This is the fixed front of a mower's shell, above a removable guard. Datum: ground midway between the left and right middle wheels; x rearward, y sideways, z up, in mm. It is symmetrical.

- The side panels join along (−262, ±303, 590), (−235, ±405, 590), (−402, ±405, 486) and (−375, ±378, 340).
- The guard's upper edges run from (−474, ±195, 315) to (−375, ±378, 340). The guard also laps against the nose on three M5 screws at x = −506, z = 435, y = 0 and ±150.
- The lid hinges at the edge x = −340, z = 570, between y = ±130. Its leaves take M5 screws at y = ±51 and ±85, 19 mm forward of that edge along the surface.
- The lid's opening starts at (−262, ±303, 590).

Two batteries stand behind, their fronts at x = −469 and tops at z = 401. Cooling air must enter. Nothing may pass x = −540. It will meet branches; 300 a year.

At 300 a year a drawn nose would need a costly tool, so I build the shape from flat facets. One blank of 1.5 mm DC01 is laser-cut and bent. The folds stiffen the thin sheet against branches.

A middle facet slopes from the hinge edge down to a beak at x = −511, z = 452. That leaves space over the batteries and stays inside the room. A cheek on each side runs back to the side panel. Below it a corner facet tucks in to meet the guard.

Each corner has nine slots, 9 mm wide and 95 to 99 mm long, so air enters low in front. Under the beak the sheet folds into a 28 mm strip, which gives the guard a flat seat. Thin sheet holds no thread, so hinges and guard get seven 6.4 mm holes for M5 clinch nuts.

The part in build123d (millimetres):

```python
"""Nose. Under its beak it ends in a strip, on which the front guard is screwed."""

import math
from build123d import *

SIDES = (-1, 1)
UP = (0, 0, 1)
DOWN = (0, 0, -1)
FRONT = (-1, 0, 0)
CLINCH_HOLE = {4: 5.4, 5: 6.4, 6: 8.7}
RIVET_HEAD = 0.6
BEND_R = {1: 1, 1.5: 1.5, 2: 2.5, 3: 4, 4: 5, 5: 6, 6: 8}  # inside radius for each sheet thickness
SEAM_GAP = 0.4
RAIL_OUT = 376
SKIN = 1.5
SHELL_Y = 405
SHELL_TOP = 590
WAIST_Y = RAIL_OUT + RIVET_HEAD + 1.5
BROW, BEAK, CHEEK, CHIN = (-340, 130, 570), (-511, 200, 452), (-402, SHELL_Y, 486), (-474, 195, 315)
WAIST_Z = 340
OPENING_Y = 303
TONGUE_X = -258
GUARD_LAP = 28
GUARD_GAP = 2.5
CHIN_SCREWS = (-150, 0, 150)
CHIN_SCREW_DOWN = 18
HINGE_Y = 68
HINGE_R = 5
HINGE_HOLES = (20, 17)


def at(point, z=UP, x=None):
    """The place whose z points along z."""
    return Location(Plane(origin=point, x_dir=x, z_dir=z))


def flip(point, side=-1):
    return (point[0], side * point[1], *point[2:])


def on_plane(corners, x=None, y=None, z=None):
    """The point with two given coordinates on the plane through three corners."""
    a, b, c = (Vector(p) for p in corners)
    normal, point = list((b - a).cross(c - a)), [x, y, z]
    k = point.index(None)
    point[k] = (Vector(normal).dot(a) - sum(n * v for n, v in zip(normal, point) if v is not None)) / normal[k]
    return tuple(point)


def facet_plane(a, b, c, out):
    """The plane of a facet: origin a, x toward b, z on the side of out."""
    a, b, c = Vector(a), Vector(b), Vector(c)
    normal = (b - a).cross(c - a)
    return Plane(origin=a, x_dir=b - a, z_dir=normal if normal.dot(Vector(out)) > 0 else -normal)


def rounded_face(corners, radii):
    """A flat polygon whose corners have these radii."""
    runs = []
    for before, p, after, r in zip(corners[-1:] + corners[:-1], corners, corners[1:] + corners[:1], radii):
        u, v = (before - p).normalized(), (after - p).normalized()
        half = math.radians(u.get_angle(v)) / 2
        runs.append((p + u * (r / math.tan(half)), p + (u + v).normalized() * (r / math.sin(half) - r), p + v * (r / math.tan(half))) if r else (p,))
    edges = []
    for run, following in zip(runs, runs[1:] + runs[:1]):
        if len(run) == 3:
            edges.append(Edge.make_three_point_arc(*run))
        if (following[0] - run[-1]).length > 1e-5:
            edges.append(Edge.make_line(run[-1], following[0]))
    return Face(Wire(edges))


def folded(facets, t, inward, r=None, short=()):
    """Sheet of thickness t behind flat facets, each a list of corners (x, y, z) or (x, y, z, radius).

    inward: the side of the first facet on which the metal lies. A facet is bent from the last one before it that shares an edge; other shared edges are open seams.
    An edge between two corners of short stops one thickness early, behind the sheet that it meets: here the removable guard.
    """
    r, loops, normals, setbacks, bends = r or BEND_R[t], [], [], [], []

    def edges_of(loop):
        return [(a[0], b[0]) for a, b in zip(loop, loop[1:] + loop[:1])]

    def normal_of(loop):
        return sum((a.cross(b) for a, b in edges_of(loop)), Vector()).normalized()

    def overlap(one, other):
        way = (one[1] - one[0]).normalized()
        along = sorted((p - one[0]).dot(way) for p in other)
        return max(along[0], 0), min(along[1], (one[1] - one[0]).length)

    def shared(loop):
        return [(k, i, j) for k in reversed(range(len(loops))) for i, one in enumerate(edges_of(loops[k])) for j, other in enumerate(edges_of(loop))
                if all((p - one[0]).cross((one[1] - one[0]).normalized()).length < 0.01 for p in other) and overlap(one, other)[1] - overlap(one, other)[0] > 1]

    for facet in facets:
        loop = [(Vector(c[:3]), c[3] if len(c) > 3 else 0) for c in facet]
        if loops:
            k, i, j = shared(loop)[0]
            (a, b), (c, d) = edges_of(loops[k])[i], edges_of(loop)[j]
        if (b - a).dot(d - c) > 0 if loops else normal_of(loop).dot(Vector(inward)) > 0:
            loop.reverse()
        normal, back = normal_of(loop), [t * all(tuple(p) in short for p in edge) for edge in edges_of(loop)]
        for n, (k, i, j) in enumerate(shared(loop)):
            a, b = edges_of(loops[k])[i]
            convex, angle = (b - a).cross(normals[k]).dot(normal) > 0, normals[k].get_angle(normal)
            setbacks[k][i] = back[j] = ((0 if n else r) + t * convex) * math.tan(math.radians(angle / 2)) + (SEAM_GAP / 2 if n else 0)
            if not n:
                bends.append((k, i, len(loops), j, convex, angle))
        loops.append(loop), normals.append(normal), setbacks.append(back)

    solids, trimmed = [], []
    for loop, normal, back in zip(loops, normals, setbacks):
        ways = [(b - a).normalized() for a, b in edges_of(loop)]
        inside = [normal.cross(w) for w in ways]
        corners = [p + inside[i] * back[i] + ways[i] * ((back[i - 1] - back[i] * inside[i].dot(inside[i - 1])) / ways[i].dot(inside[i - 1]))
                   for i, (p, _) in enumerate(loop)]
        trimmed.append(edges_of([(p,) for p in corners]))
        solids.append(Solid.extrude(rounded_face(corners, [c[1] for c in loop]), -normal * t))
    for k, i, m, j, convex, angle in bends:
        start, end = trimmed[k][i]
        a, b = (start + (end - start).normalized() * v for v in overlap(trimmed[k][i], trimmed[m][j]))
        section = rounded_face([a, b, b - normals[k] * t, a - normals[k] * t], [0] * 4)
        solids.append(Solid.revolve(section, angle, Axis(a + normals[k] * (-r - t if convex else r), normals[k].cross(normals[m]))))
    return solids[0].fuse(*solids[1:], tol=1e-4).clean()


def bores(d, places, reach=8):
    """Round bars through these places, to be cut away as holes."""
    return [place * Solid.make_cylinder(d / 2, 2 * reach, Plane.XY.offset(-reach)) for place in places]


CHEEK_FACET = (BROW, BEAK, CHEEK)
TEMPLE = on_plane(CHEEK_FACET, y=SHELL_Y, z=SHELL_TOP)
CROWN = on_plane(CHEEK_FACET, y=OPENING_Y, z=SHELL_TOP)
JAW = on_plane((BEAK, CHEEK, CHIN), y=WAIST_Y, z=WAIST_Z)
NOSE_WAY = Vector(BEAK[0] - BROW[0], 0, BEAK[2] - BROW[2]).normalized()
TONGUE_WAY = Vector(TONGUE_X - BROW[0], 0, SHELL_TOP - BROW[2]).normalized()
NOSE_UP, TONGUE_UP = Vector(NOSE_WAY.Z, 0, -NOSE_WAY.X), Vector(-TONGUE_WAY.Z, 0, TONGUE_WAY.X)
HINGE_AXIS = Vector(BROW[0], 0, BROW[2]) + (NOSE_UP + TONGUE_UP) * ((HINGE_R + 0.5) / (1 + NOSE_UP.dot(TONGUE_UP)))
NOSE_LEAVES = [at(HINGE_AXIS + (0, s * HINGE_Y, 0), NOSE_UP, NOSE_WAY) for s in SIDES]
LID_LEAVES = [at(HINGE_AXIS + (0, s * HINGE_Y, 0), TONGUE_UP, TONGUE_WAY) for s in SIDES]
NOSE_HINGE_SEATS, LID_HINGE_SEATS = ([leaf * Pos(HINGE_HOLES[0], s * HINGE_HOLES[1], -HINGE_R - 0.5) for leaf in leaves for s in SIDES]
                                     for leaves in (NOSE_LEAVES, LID_LEAVES))
CHIN_OUT, CHIN_WAY = facet_plane(BEAK, CHIN, flip(CHIN), FRONT).z_dir, (Vector(CHIN) - Vector(BEAK)).normalized()
CHIN_SEATS = [at((Vector(BEAK) + CHIN_WAY * CHIN_SCREW_DOWN).project_to_plane(Plane.XZ) + (0, y, 0), CHIN_OUT) for y in CHIN_SCREWS]

ridge = (Vector(BROW) - Vector(BEAK)).normalized()
beak = Vector(BEAK) - ridge * (SKIN / ridge.dot(CHIN_OUT))
lap = [tuple(beak - (0, GUARD_GAP, 0) + CHIN_WAY * down) for down in (0, GUARD_LAP)]
facets = [half + [flip(p) for p in reversed(half)] for half in ([BROW, tuple(beak)], lap)]
for side in SIDES:
    facets += [[flip(p, side) for p in corners] for corners in ((BROW, BEAK, CHEEK, TEMPLE, CROWN), (BEAK, CHEEK, JAW, CHIN))]
with BuildPart() as nose:
    add(folded(facets, SKIN, DOWN, short=[flip(p, side) for p in (CHIN, JAW) for side in SIDES]))
    for side in SIDES:  # nine cooling slots in each corner
        beak, cheek, jaw, chin = (Vector(flip(p, side)) for p in (BEAK, CHEEK, JAW, CHIN))
        corner = facet_plane(beak, cheek, jaw, FRONT)
        with BuildSketch(corner):
            for k in range(1, 10):
                top, bottom = (corner.to_local_coords(a + (b - a) * (k / 10)) for a, b in ((beak, cheek), (chin, jaw)))
                SlotCenterPoint((top + bottom) / 2, top + (bottom - top) * 0.2, 9)
        extrude(amount=-2 * SKIN, mode=Mode.SUBTRACT)
    add(bores(CLINCH_HOLE[5], NOSE_HINGE_SEATS + CHIN_SEATS), mode=Mode.SUBTRACT)

result = nose.part
```
